This hub carries a rubber tyre on a small robot and takes its drive from a gear motor. Measure along the axle from the tyre's mid-plane, outward positive. The tyre is 25 mm wide; its two beads are 2.7 mm thick, lie at its outer edges and have a free bore of 50.4 mm. Between them the tyre is hollow up to 58.8 mm diameter. The plastic shaft is 5.4 mm round with flats 3.7 mm apart for 2.9 mm from its tip, then widens at 0.6° a side up to its shoulder. Its tip is at -8.8 mm, and a 5.6 mm shoulder ends at -17.2 mm. The wheel passes 0.08 N m at stall, carries 2.5 N and is pushed on by hand. It runs indoors; 6,000 a year.

A deep flatted socket, a thin rim and spokes in one piece, 6,000 times a year, call for injection moulding. ABS is stiff and keeps its size.

The rim is 51.6 mm across, so the beads stretch by 2.4 %. A band 1 mm high and 19.5 mm wide fills the space between them and keeps the tyre from walking off. The mould parts on this band, and the rim's wall is 1.6 mm.

The boss reaches to -16.7 mm, 0.5 mm short of the shoulder, and gives the shaft a socket 7.9 mm deep. The socket's round flanks are 0.04 mm tight and centre the wheel. Across the flats there is 0.1 mm of play, taken up by two small ribs on each flat that the shaft crushes. That spares the mould a very close size. Beyond the socket the boss is cored to avoid a sink mark. Five ribbed spokes, 1.8 mm thick, join boss and rim.

CAD program (build123d, mm):

```python
"""Hub."""

import math
from build123d import *

SHEET = 3.2  # thickness of the robot's side plate, which the gear motor lies against
UPRIGHT_X = 41
TRACK = 158
TYRE_W = 25
TYRE_WALL = 2.7
RIM_R = 25.8
RIM_WALL = 1.6
RIM_BAND = 1
SPOKES, SPOKE_Z, SPOKE_T = 5, 10, 1.8
WINDOW_R, WINDOW_ANGLE, WINDOW_CORNER = (11, 22.6), 28.5, 1.2
SPOKE_RIB = (1.2, 4)
DISH_R, DISH_Z, BUTTON_Z = 8.6, 4, 8.5
NUT_R, NUT_D, NUT_H = 6, 1.6, 1.2  # mock wheel nuts in the dish
BOSS_D, BOSS_END, BOSS_CORE, HUB_BLEND = 9.6, -16.7, 3.4, 0.7
SOCKET_PRESS, SOCKET_PLAY = 0.04, 0.1  # on the round flanks, which centre the wheel, and across the flats
CRUSH_R, CRUSH_PITCH, CRUSH_BITE = 0.5, 2.4, 0.15  # two V ribs on each flat of the socket, which the shaft crushes
BOX_T = 18.6
BOX_X = UPRIGHT_X + SHEET / 2
DRAFT, BORE_DRAFT = 1, 0.6
SHAFT_D = 5.4
SHAFT_FLAT = 3.7
SHAFT_OUT = 9
SHAFT_STEP = 0.6
SHAFT_LAND = 2.9
UP = (Align.CENTER, Align.CENTER, Align.MIN)
CUT = Mode.SUBTRACT


def slope(degrees):
    return math.tan(math.radians(degrees))


def polar(radius, degrees):
    return radius * math.cos(math.radians(degrees)), radius * math.sin(math.radians(degrees))


def corners_at(sketch, *points):
    """The sketch's corners that lie at these points."""
    return [v for v in sketch.vertices() if any(math.dist((v.X, v.Y), p) < 0.01 for p in points)]


def flatted(diameter, flats):
    """A circle with two flats, which face +y and -y."""
    with BuildSketch() as section:
        Circle(diameter / 2)
        Rectangle(diameter + 1, flats, mode=Mode.INTERSECT)
    return section.sketch


def wheel_stub(diameter, flats):
    """The flatted end of a TT wheel shaft, standing on its tip: a straight land, then draft up to the journal."""
    with BuildPart() as stub:
        extrude(flatted(diameter, flats), SHAFT_LAND)
        extrude(stub.faces().sort_by(Axis.Z)[-1], SHAFT_OUT - SHAFT_STEP - SHAFT_LAND, taper=-BORE_DRAFT)
    return stub.part


half, band, lean = TYRE_W / 2, TYRE_W / 2 - TYRE_WALL - 0.05, slope(DRAFT)
boss, bore, web = BOSS_D / 2, RIM_R - RIM_WALL, SPOKE_Z - SPOKE_T
socket = BOX_X + BOX_T + SHAFT_OUT - TRACK / 2 - BOSS_END
dish = [(boss - 0.4, DISH_Z), (DISH_R - 1, DISH_Z), (DISH_R, SPOKE_Z), (bore - 0.3, SPOKE_Z)]
back = [(bore - 0.2, web), (DISH_R + 1.4, web), (DISH_R + 0.4, DISH_Z - SPOKE_T), (boss + 0.3, DISH_Z - SPOKE_T)]
with BuildPart() as ribbed:
    add(wheel_stub(SHAFT_D - SOCKET_PRESS, SHAFT_FLAT + SOCKET_PLAY))
    with BuildSketch():
        with GridLocations(CRUSH_PITCH, SHAFT_FLAT + 2 * (CRUSH_R - CRUSH_BITE), 2, 2):
            RegularPolygon(CRUSH_R, 4)
    extrude(amount=socket, taper=BORE_DRAFT, mode=CUT)
with BuildPart() as hub:
    with BuildSketch(Plane.XZ) as section:
        Polygon((0, BUTTON_Z), (boss - 1.2, BUTTON_Z), (boss - 0.6, BUTTON_Z - 0.6), *dish, (bore, half), (RIM_R - 0.4, half), (RIM_R - 0.05, half - 0.4), (RIM_R, band),
                (RIM_R + RIM_BAND - band * lean, band), (RIM_R + RIM_BAND, 0), (RIM_R + RIM_BAND - band * lean, -band), (RIM_R, -band), (RIM_R - 0.05, 0.4 - half),
                (RIM_R - 0.4, -half), (bore + 0.2, -half), *back, (boss, BOSS_END + 0.4), (boss - 0.4, BOSS_END), (0, BOSS_END), align=None)
        fillet(corners_at(section, *dish, *back), HUB_BLEND)
    revolve(axis=Axis.Z)
    with BuildSketch(Plane.XY.offset(web + 0.5)):
        with PolarLocations((DISH_R + bore) / 2 + 0.5, SPOKES):
            Rectangle(bore - DISH_R, SPOKE_RIB[0])
    extrude(amount=-SPOKE_RIB[1], taper=DRAFT)
    with BuildSketch(mode=Mode.PRIVATE) as window:
        with BuildLine():
            Polyline(polar(WINDOW_R[1], WINDOW_ANGLE), (WINDOW_R[0], 0), polar(WINDOW_R[1], -WINDOW_ANGLE))
            ThreePointArc(polar(WINDOW_R[1], -WINDOW_ANGLE), (WINDOW_R[1], 0), polar(WINDOW_R[1], WINDOW_ANGLE))
        make_face()
        fillet(window.vertices(), WINDOW_CORNER)
    with BuildSketch(Plane.XY.offset(web)):
        with PolarLocations(0, SPOKES, 180 / SPOKES):
            add(window.sketch)
    extrude(amount=SPOKE_T, mode=CUT)
    with Locations((0, 0, DISH_Z)), PolarLocations(NUT_R, SPOKES, 180 / SPOKES):
        Cone(NUT_D / 2, NUT_D / 2 - 0.15, NUT_H, align=UP)
    with Locations(Location((0, 0, BOSS_END + socket), (180, 0, 0))):
        add(ribbed.part, mode=CUT)
    with Locations((0, 0, BOSS_END)):
        Cone(SHAFT_D / 2 + 0.4, SHAFT_FLAT / 2 - 0.2, 1.2, align=UP, mode=CUT)  # lead-in
    with Locations((0, 0, BOSS_END + socket)):
        Cone(BOSS_CORE / 2, BOSS_CORE / 2 - 0.2, BUTTON_Z - SPOKE_T - BOSS_END - socket, align=UP, mode=CUT)

result = hub.part
```
